- Spreads a 600 kg pallet load from two beams into a turntable bearing.
- Datum: the turning axis and the bearing's top face; x runs along the beams.
- Bearing: the outer ring's face reaches 315 mm diameter, with eight M8 threads on a 292 mm circle, the first at 22.5° from x.
- The beams stand on a 4 mm sheet that lies flat on this part. Each beam's walls are 137 and 273 mm from the axis. Each beam carries 2,950 N, at worst all on its outer wall.
- M8 screws come down through the sheet at (±170, 0) and (±130, ±110) mm.
- A position switch with 4 mm range faces up, 10.5 mm below the bearing face, at 255 mm radius and 67°. The sheet has a 14 mm hole above it.
- A drive screw's head passes 2.2 mm below the bearing face, at 189 mm radius.
- 200 a year.

The load has to reach the outer beam walls, well outside the bearing. A full disc that size would be mostly idle steel, so I use a 376 mm disc with two arms, 250 mm wide and 560 mm over their ends. They pass under both walls of each beam.

The plate is 8 mm S355, laser-cut. With a whole beam's load on the outer wall, the lever from the ring's edge is 114 mm: 2,950 x 114/(250 x 7.5²/6) = 143 MPa on average. The 355 MPa yield leaves room for the peak over the ring's round edge. Radii of 40 mm ease the arms into the disc.

Rolled plate isn't flat enough for a ball bearing, so a 322 mm seat is faced 0.5 mm deep. The eight bearing screws are countersunk, since the sheet lies on top. The six sheet screws get M8 threads.

One more M8 thread, above the switch, takes a screw whose 8 mm head hangs down as the switch's target, leaving 2 mm. The middle is open, 200 mm wide.

The model, in CadQuery:

```python
"""Deck. Its underside is at z = 0, so the bearing's top face, the brief's datum, is at z = 0.5."""

import math
import cadquery as cq

ENDS = (1, -1)  # front then rear
CLEAR = {3: 3.4, 4: 4.5, 5: 5.5, 6: 6.6, 8: 9, 10: 11}  # ISO 273 medium
SEAT = 0.5  # how deep a bearing's seat is faced into rolled plate
OUTER_PCD = 292
RING_SCREWS = 8
RING_SEAT_D = (272, 322)
DECK_T = 8
DECK_R = 188
DECK_BORE = 200
DECK_ARMS = (250, 560)
ZERO_R = 255
ZERO_ANGLE = 67
CARRIER_HOLES = [(i * x, y) for i in ENDS for x, y in ((170, 0), (130, 110), (130, -110))]


def polar(r, angle, centre=(0, 0)):
    return (centre[0] + r * math.cos(math.radians(angle)), centre[1] + r * math.sin(math.radians(angle)))


def circle_of(pcd, count, first=None, centre=(0, 0)):
    return [polar(pcd / 2, (180 / count if first is None else first) + k * 360 / count, centre) for k in range(count)]


ZERO_AT = polar(ZERO_R, ZERO_ANGLE)


def countersunk(body, points, size):
    """Seats for ISO 10642 heads in the top face."""
    top = body.faces(">Z").workplane(origin=(0, 0, 0))
    return top.pushPoints(points).cskHole(CLEAR[size], 2 * 1.12 * size, 90)


arms = cq.Workplane("XY").rect(*DECK_ARMS).extrude(DECK_T).edges("|Z").fillet(20)

deck = (
    cq.Workplane("XY")
    .circle(DECK_R)
    .extrude(DECK_T)
    .union(arms)
    .edges("|Z")
    .filter(lambda e: abs(math.hypot(e.Center().x, e.Center().y) - DECK_R) < 1e-3 and abs(e.Center().y) > 1)
    .fillet(40)
    .faces(">Z")
    .workplane(origin=(0, 0, 0))
    .hole(DECK_BORE)
    .pushPoints([*CARRIER_HOLES, ZERO_AT])
    .hole(8)
)
deck = deck.cut(cq.Workplane("XY").circle(RING_SEAT_D[1] / 2).extrude(SEAT))
deck = countersunk(deck, circle_of(OUTER_PCD, RING_SCREWS), 8)

result = deck
```
